- Top plate of a racing drone's body; a 0.55 kg battery, 45 mm wide, is strapped on top. It lies on a 3 mm foam pad glued to this part, which keeps it off the post screws' heads, 1.65 mm high.
- In full climb the battery presses down with 46 N.
- Measured from the craft's centre, x toward the nose, it rests on eight 5 mm posts with M3 threads: (77, ±13.2), (30.3, ±12), (−30.3, ±15) and (−77.3, ±15.8).
- Two upright camera plates, 2 mm thick, at y = ±11 are held by this part. Each has tabs 4.6 mm long at x = 45.5 and 68.8.
- The camera looks forward between them and tilts up, so its lens needs free space at the front.
- The battery strap is 20 mm wide and passes underneath between the middle posts.
- The battery's leads need tying at the tail.
- Propeller discs pass 38 mm from the centreline.
- Low mass matters. 3,000 a year, used outdoors.

With 46 N at the middle of the 60.6 mm between posts, bending is 697 N mm. A 2 mm carbon laminate plate with 23 mm of net width sees 45 N/mm², far below its 600, so the sheet can be thin and opened up with windows. It is routed, 162 mm long and up to 44 mm wide.

The sides draw in to a waist about 35 mm wide near the centre, where the strap wraps round and can't creep along. The widest part is still 16 mm from the propeller discs.

The nose is forked: two prongs reach the front posts, and the notch between them leaves room for the lens to tilt up. Behind it, four slots hold the camera plates' tabs, with 0.15 mm of play lengthways and 0.25 mm across for variation in the sheet. Their corners are relieved.

Eight 3.2 mm holes take the post screws, and two 2.5 mm holes at the tail take a tie for the battery leads.

The part in CadQuery (millimetres):

```python
"""Deck."""

import cadquery as cq

DECK_T = 2
CHEEK_T = 2
M3_HOLE = 3.2
NOSE_POST = (77, 13.2)
FRONT_POST = (30.3, 12)
REAR_POST = (-30.3, 15)
TAIL_POST = (-77.3, 15.8)
CAMERA_W = 20
CHEEK_Y = (CAMERA_W + CHEEK_T) / 2
TAB_L = 4.6
TAB_PLAY = 0.15  # along the slot: routed faces hold 0.05
SHEET_PLAY = 0.25  # across the slot: the sheet holds 0.2 in thickness
TOP_TABS = (45.5, 68.8)
RELIEF_R = 0.6
WINDOW_R = 0.8
DECK = [(70.2, 5.8, 5), (80.8, 8.2, 3), (80.8, 16.4, 3.2), (48.5, 16.4, 6), (44, 14.7, 8), (28, 15.2, 30), (15.5, 19.5, 8), (1, 16.6, 34), (-16.5, 22.2, 6),
        (-27, 18.8, 20), (-33, 18.3, 10), (-40, 16, 20), (-66.5, 15.6, 5), (-71.5, 19.3, 4), (-80.3, 19.3, 3), (-81.8, 11, 2.5), (-68, 0, 2.5)]
DIAMOND_WINDOW = [(-17.8, 0, WINDOW_R), (-27.5, 5.9, 2), (-42, 0, WINDOW_R)]  # half
SIDE_WINDOWS = [
    [(-38.5, 9.1, WINDOW_R), (-66, 9.1, WINDOW_R), (-60.5, 4.3, 2), (-47.5, 4.3, 3)],
    [(9.2, 11.4, WINDOW_R), (-4, 10, 30), (-17.3, 15.2, 1.5), (-21.8, 11, WINDOW_R), (-10.5, 4.5, 12), (0.8, 4.3, 3)],
    [(24, 4.3, WINDOW_R), (19.3, 12.4, WINDOW_R), (7.8, 4.3, WINDOW_R)],
]
NOSE_WINDOW = [(61.6, 6.3, 1.2), (57, 7.3, 2.5), (45.3, 0, 1.2)]  # half
LEAD_TIE_HOLE = (-74, 10)
LEAD_TIE_D = 2.5


def mirrored(half):
    """The whole outline from its half on +y."""
    return half + [(x, -y, r) for x, y, r in reversed(half) if y]


def flipped(corners):
    """The same outline on the other side of the x axis."""
    return [(x, -y, r) for x, y, r in reversed(corners)]


def pair(x, y):
    return [(x, y), (x, -y)]


def profile(corners):
    """A polygon with each corner rounded to its own radius."""
    points = [(x, y) for x, y, _ in corners]
    sketch = cq.Sketch().polygon(points + points[:1])
    for x, y, radius in corners:
        if radius:
            sketch = sketch.reset().vertices(cq.selectors.NearestToPointSelector((x, y, 0))).fillet(radius)
    return sketch.reset()


def tab_slots(places):
    """Slots for the camera plates' tabs, with a relief in each corner."""
    length, width = TAB_L + TAB_PLAY, CHEEK_T + SHEET_PLAY
    spots = [spot for x in places for spot in pair(x, CHEEK_Y)]
    reliefs = (
        cq.Workplane("XY")
        .pushPoints(spots)
        .rect(length - RELIEF_R, width - RELIEF_R, forConstruction=True)
        .vertices()
        .circle(RELIEF_R)
        .extrude(DECK_T)
    )
    return cq.Workplane("XY").pushPoints(spots).rect(length, width).extrude(DECK_T).union(reliefs)


LONG_POSTS = pair(*NOSE_POST) + pair(*FRONT_POST)
SHORT_POSTS = pair(*REAR_POST) + pair(*TAIL_POST)
DECK_WINDOWS = [mirrored(DIAMOND_WINDOW), *SIDE_WINDOWS, *map(flipped, SIDE_WINDOWS)]

deck = cq.Workplane("XY").placeSketch(profile(mirrored(DECK))).extrude(DECK_T)
for window in (mirrored(NOSE_WINDOW), *DECK_WINDOWS):
    deck = deck.cut(cq.Workplane("XY").placeSketch(profile(window)).extrude(DECK_T))

result = (
    deck.cut(tab_slots(TOP_TABS))
    .pushPoints(LONG_POSTS + SHORT_POSTS)
    .circle(M3_HOLE / 2)
    .cutBlind(DECK_T)
    .pushPoints(pair(*LEAD_TIE_HOLE))
    .circle(LEAD_TIE_D / 2)
    .cutBlind(DECK_T)
)
```
